- Small gear on a servo's output. One drives a camera's roll, the other its tilt.
- Mating gears: module 1.5, 20° pressure angle. One is cut as 116 teeth, at 99.75 mm centres. The other has 46 teeth, at 47.25 mm centres, and is 4 mm wide.
- Servo output: 25-tooth spline, 5.9 mm outside and 3.8 mm tall, on a collar. An M3 screw in its end holds the gear.
- Room along the axis: 5.4 mm from the gear's servo side. There the end of the camera's tray swings past the teeth of the tilt gear. It stays clear of the gear's middle, so the screw's head may stand further out.
- Torque: 0.9 N m at stall, either way.
- Runs dry and open, outdoors. It should be quiet and need no grease.
- Two in total, for one aircraft.

Both centre distances give the same count: 2 × 47.25 / 1.5 − 46 = 17 teeth. At 20° that is about the fewest that can be cut without weakening the roots.

Acetal runs dry and quietly. At stall the tooth force is 0.9 / 0.01275 = 71 N. Over the 4 mm of the narrower mate, that bends the tooth with about 39 MPa, which acetal stands for short peaks. I make the pinion 5 mm wide, so that it covers the mate with some margin for position.

It is turned from bar, broached for the spline and hobbed. The splined seat is 3.3 mm deep. The servo's spline is taller than that, so the pinion seats on the spline's end and stays 0.5 mm off the collar. The remaining 1.7 mm is the floor that the M3 screw clamps. A countersunk mouth leads the spline in. The teeth are cut slightly thin, for backlash.

The part in build123d (millimetres):

```python
"""Pinion. Stands on the face toward its servo."""

from math import acos, cos, degrees, pi, radians, sin, tan
from build123d import *

M3_CLEAR = 3.2
MODULE, PRESSURE_ANGLE, BACKLASH = 1.5, 20, 0.05
PINION_TEETH = 17
PINION_T, PINION_BORE, PINION_SEAT, PINION_MOUTH = 5, 5.35, 3.3, 6.3  # broached for the servo's spline
SPLINE_TEETH, SPLINE_ROOT_D, SPLINE_PLAY = 25, 5.3, 0.02  # standard 25-tooth servo spline
SPLINE_D = 5.9
SIDES = (-1, 1)


def polar(radius, angle):
    return radius * cos(radians(angle)), radius * sin(radians(angle))


def tip_diameter(teeth):
    return MODULE * (teeth + 2)


def tooth_gaps(teeth, numbers):
    """Involute gaps of a spur gear that has a tooth on +x."""
    pitch, alpha = MODULE * teeth / 2, radians(PRESSURE_ANGLE)
    base, root, past = pitch * cos(alpha), pitch - 1.25 * MODULE, pitch + 1.2 * MODULE
    involute = lambda a: tan(a) - a
    half = lambda r: degrees((pi * MODULE + 2 * BACKLASH) / (4 * pitch) - involute(alpha) + involute(acos(min(base / r, 1))))
    start = max(base, root + 0.2 * MODULE)
    radii = [start + (past - start) * (k / 5) ** 1.5 for k in range(6)]
    with BuildSketch() as gap:
        with BuildLine():
            for s in SIDES:
                Spline([polar(r, s * half(r)) for r in radii])
                Polyline(polar(start, s * half(start)), *([polar(root + 0.2 * MODULE, s * half(start))] if base > root + 0.3 * MODULE else []), polar(root, s * half(start) * 0.55))
            Line(polar(root, -half(start) * 0.55), polar(root, half(start) * 0.55))
            Line(polar(past, -half(past)), polar(past, half(past)))
        make_face()
    return Sketch([gap.face().rotate(Axis.Z, (k + 0.5) * 360 / teeth) for k in numbers])


def spline_outline(play=0):
    return [polar(((SPLINE_ROOT_D if k % 2 else SPLINE_D) + play) / 2, k * 180 / SPLINE_TEETH) for k in range(2 * SPLINE_TEETH)]


with BuildPart() as pinion:
    with BuildSketch():
        Circle(tip_diameter(PINION_TEETH) / 2)
        add(tooth_gaps(PINION_TEETH, range(PINION_TEETH)), mode=Mode.SUBTRACT)
        Circle(M3_CLEAR / 2, mode=Mode.SUBTRACT)
    extrude(amount=PINION_T)
    with Locations(Plane.XY.rotated((180, 0, 0))):
        CounterSinkHole(PINION_BORE / 2, PINION_MOUTH / 2, PINION_SEAT, 90)
    with BuildSketch():
        Polygon(*spline_outline(SPLINE_PLAY), align=None)
    extrude(amount=PINION_SEAT, mode=Mode.SUBTRACT)

result = pinion.part
```
